When a drone catches the ship's arresting rope it slows at 18 m/s², and its front fuel tank, 19 kg when full, must not slide forward on its shelf; two stops, 150 mm either side of the centre line, prevent it. Each stands on a flat plywood shelf between a plywood frame and the plastic tank, whose front face is 73 mm behind the frame and is flat only from 50 mm above the shelf, as its lower edge is rounded; at this place the frame is solid up to 23 mm above the shelf, and above that only a thin wall. Petrol may drip here, and 48 are needed a year.

The pair shares 19 kg x 18 m/s² = 342 N, so each stop takes 171 N. The load is small; what matters is where it enters and leaves.

The tank can be pushed only above its rounded edge, so the stop is 63 mm high and touches the flat face over its top 13 mm. On 12 mm of thickness that is 1.1 MPa, which the tank's wall bears.

At the frame the stop is only 16 mm high, so it pushes on solid wood and not on the thin wall above. The edge between slopes, which leads the push down and forward and leaves out wood that would do nothing.

It is cut by laser from 12 mm plywood, like its neighbours, so epoxy, which bears petrol, holds it to shelf and frame. The foot is 72.7 mm long, with about 870 mm² of glue, at 0.2 MPa in shear. The push enters 56.5 mm above the glue, so it also tips the stop forward and pulls at the foot's rear end: 171 N x 56.5 mm, over 12 x 72.7² / 6 mm³, is 0.9 MPa at most, and plywood bears some 2 MPa across its plies. The foot ends 0.3 mm short of the tank, so the tank still drops in from above.

The model, in build123d:

```python
"""Chock. X runs aft from the aircraft's nose and Z up from the deck: the frame's rear face lies at X 1012, the shelf's top at Z 405. Y is 0 in the middle of the stop's thickness, not on the aircraft's centre line."""

from functools import cache
from build123d import *

HATCH_X = 1000
TAIL_X = 1955
FRAMES = {
    "nose": (225, 18, [(0, 500, 180, 44, 20), (0, 398, 200, 36, 16)]),
    "turret": (425, 12, [(0, 452, 300, 170, 60)]),
    "gear": (630, 18, [(-135, 462, 130, 110, 30), (135, 462, 130, 110, 30), (0, 545, 100, 60, 25)]),
    "bay": (830, 12, [(0, 497, 380, 190, 70)]),
    "tank": (HATCH_X, 24, [(0, 512, 350, 190, 60)]),
    "wing": (1400, 12, [(0, 570, 400, 190, 60)]),
    "spar": (1610, 12, [(0, 570, 300, 190, 50)]),
    "fire": (TAIL_X - 6, 12, []),
}
SHELF_Z = 405
TANK = (300, 450, 217)
TANK_X = (1235, 1775)
CHOCK_T = 12
CHOCK_TOP = 468


def frame_faces(frame):
    x, thickness, _ = FRAMES[frame]
    return x - thickness / 2, x + thickness / 2


@cache
def make_chock():
    """Stands between the tank frame and the front tank, which surges forward when the hook catches."""
    first, last = frame_faces("tank")[1], TANK_X[0] - TANK[0] / 2 - 0.3
    with BuildPart() as chock:
        with BuildSketch(Plane.XZ):
            Polygon((first, SHELF_Z), (last, SHELF_Z), (last, CHOCK_TOP), (last - 12, CHOCK_TOP), (first, SHELF_Z + 16), align=None)
        extrude(amount=CHOCK_T / 2, both=True)
    return chock.part


result = make_chock()
```
